- Links two planetary stages: it is turned by three planets behind it and drives three ahead of it. Datum: the front end of its gear; distances run rearward.
- Driven planets: 15 teeth, module 0.5, 20 degrees, from 0 to 6 mm, centres on 8.25 radius. The stage needs an 18-tooth sun and 0.06 backlash, half of it from this gear.
- The next carrier's face lies 0.1 ahead of the datum.
- Driving planets: 6 wide, from 10.7 mm, on three hardened pins 3 m6 × 10 at 8.25 radius, 120 degrees apart.
- Motor pinion: 10 mm in diameter, from 11.2.
- Ring gear teeth all round, 23.3 inside.
- Loads: 0.095 N m, which is 7 N per sun tooth contact and 4 N per pin. About 1,250 rpm, both ways, in grease.
- 50,000 a year, at low cost.

A gear beside a wider disc can't be hobbed to its full length, since the hob would cut the disc. Two joined pieces would cost more. So this is one pressing in sintered steel, with the 18-tooth sun and the disc as two levels of the same die. Only the pin holes are reamed afterwards.

At 7 N on a 6 mm face, the sun's teeth bend at about 8 MPa, which sintered steel bears easily.

There is no bore and no bearing. The three planets round the sun centre the piece, and its freedom to shift helps them share the load.

The sun is 6.1 long, 0.1 more than the planets, so the disc doesn't pinch them. The disc is 4.5 thick and ends at 10.6, which leaves 0.1 to the planets behind and 0.6 to the pinion. It grips each pin over about 4 mm, as the hole's lead-in and the pin's chamfer take the rest. Its 22.6 mm diameter clears the ring's teeth by 0.35. The 2.99 mm pin holes have a lead-in at the rear.

The model, in FreeCAD:

```python
"""Sun carrier."""

import math
import FreeCAD as App
import Part
from FreeCAD import Vector

MODULE = 0.5
PRESSURE_ANGLE = 20
BACKLASH = 0.06
SUN_TEETH, PLANET_TEETH, PLANETS = 18, 15, 3
ORBIT_R = MODULE * (SUN_TEETH + PLANET_TEETH) / 2
PLANET_W = 6
FLOAT = 0.1
BORE_LEAD = 0.2
PIN_D = 3
PIN_HOLE = 2.99
CARRIER_D = 22.6
CARRIER_T = 4.5
SUN_W = PLANET_W + FLOAT


def polar(r, angle, z=0):
    return Vector(r * math.cos(math.radians(angle)), r * math.sin(math.radians(angle)), z)


def half_tooth(teeth, r, thinned):
    """Half the angle that an involute tooth covers at radius r."""
    alpha = math.radians(PRESSURE_ANGLE)
    roll = math.acos(min(1, MODULE * teeth / 2 * math.cos(alpha) / r))
    return math.degrees((math.pi / 2 - thinned / MODULE) / teeth + math.tan(alpha) - alpha - math.tan(roll) + roll)


def gear_outline(teeth, inner, outer, thinned):
    """Teeth between two radii, one of them on +x, with rounded roots."""
    foot = max(inner, MODULE * teeth / 2 * math.cos(math.radians(PRESSURE_ANGLE)))
    flank = [(r, half_tooth(teeth, r, thinned)) for r in (foot, MODULE * teeth / 2, outer)]
    step = 360 / teeth
    arcs = []
    for at in (k * step for k in range(teeth)):
        rising, falling = ([polar(r, at + side * half) for r, half in flank] for side in (-1, 1))
        arcs += [
            Part.Arc(*rising),
            Part.Arc(rising[2], polar(outer, at), falling[2]),
            Part.Arc(falling[2], falling[1], falling[0]),
            Part.Arc(falling[0], polar(inner, at + step / 2), polar(foot, at + step - flank[0][1])),
        ]
    return Part.Wire([arc.toShape() for arc in arcs])


def spur_outline(teeth, backlash=BACKLASH):
    """Its mate gives half the usual backlash, and this gear the rest."""
    return gear_outline(teeth, MODULE * (teeth / 2 - 1.25), MODULE * (teeth / 2 + 1), backlash - BACKLASH / 2)


def sun_carrier_blank():
    sun = Part.Face(spur_outline(SUN_TEETH)).extrude(Vector(0, 0, SUN_W))
    carrier = Part.makeCylinder(CARRIER_D / 2, CARRIER_T, Vector(0, 0, SUN_W))
    return sun.fuse(carrier)


sink_r = PIN_D / 2 + BORE_LEAD
holes = []
for k in range(PLANETS):
    angle = k * 360 / PLANETS
    holes.append(Part.makeCylinder(PIN_HOLE / 2, CARRIER_T, polar(ORBIT_R, angle, SUN_W)))
    holes.append(Part.makeCone(0, sink_r, sink_r, polar(ORBIT_R, angle, SUN_W + CARRIER_T - sink_r)))

result = sun_carrier_blank().cut(holes).removeSplitter()
Part.show(result)
```
